A 56 kg indoor robot runs on two driven wheels, and each needs a tread: 600 a year. The aluminium rim is 130 mm in diameter and 35 mm wide. Measured from its inner edge, a groove of 126 mm diameter runs round it from 26 to 32 mm. The axle stands 75 mm above the floor.

The wheel carries 179 N standing, and the drive can put 17.9 N m through it. In a skid the floor drags it sideways with about 90 N. It rolls on vinyl, tile and short carpet, turns on the spot, and climbs square sills of 10 mm. It must not mark floors. We accept replacing rim and tread together.

Grip, wear and clean floors point to polyurethane; rubber grips as well but tends to leave marks. I use a thermoplastic grade, injected round the rim as an insert, so nothing has to be stretched on or glued afterwards.

The axle height fixes 150 mm outside, which leaves a tread 10 mm thick. It covers the full 35 mm of the rim. Both outer edges are rounded to 3 mm, so that they scrub less when the robot turns on the spot.

The melt fills the groove and forms a rib 6 mm wide and 2 mm deep. It locks the tread sideways: 90 N over 2,450 mm² of rib is 0.04 MPa. A round rib can't stop the tread from turning, so the bond does that. 17.9 N m at 65 mm radius is 275 N over 14,300 mm², or 0.02 MPa. The melt doesn't stick reliably to untreated aluminium, so the rim must be degreased and coated with a bonding agent for polyurethane before it goes into the mould; without that the tread can turn on the rim.

CAD program (CadQuery, mm):

```python
"""Tyre."""

import cadquery as cq

WHEEL_D = 150
WHEEL_W = 35
TREAD_T = 10
RIM_D = WHEEL_D - 2 * TREAD_T
TYRE_KEY = (RIM_D - 4, 26, 32)  # a groove in the rim that the tyre fills: diameter, from, to

tyre = (
    cq.Workplane("XY")
    .circle(WHEEL_D / 2)
    .extrude(WHEEL_W)
    .edges("%CIRCLE")
    .fillet(3)
    .faces(">Z")
    .workplane()
    .hole(TYRE_KEY[0])
    .faces("<Z")
    .workplane()
    .hole(RIM_D, TYRE_KEY[1])
    .faces(">Z")
    .workplane()
    .hole(RIM_D, WHEEL_W - TYRE_KEY[2])
)

result = tyre
```
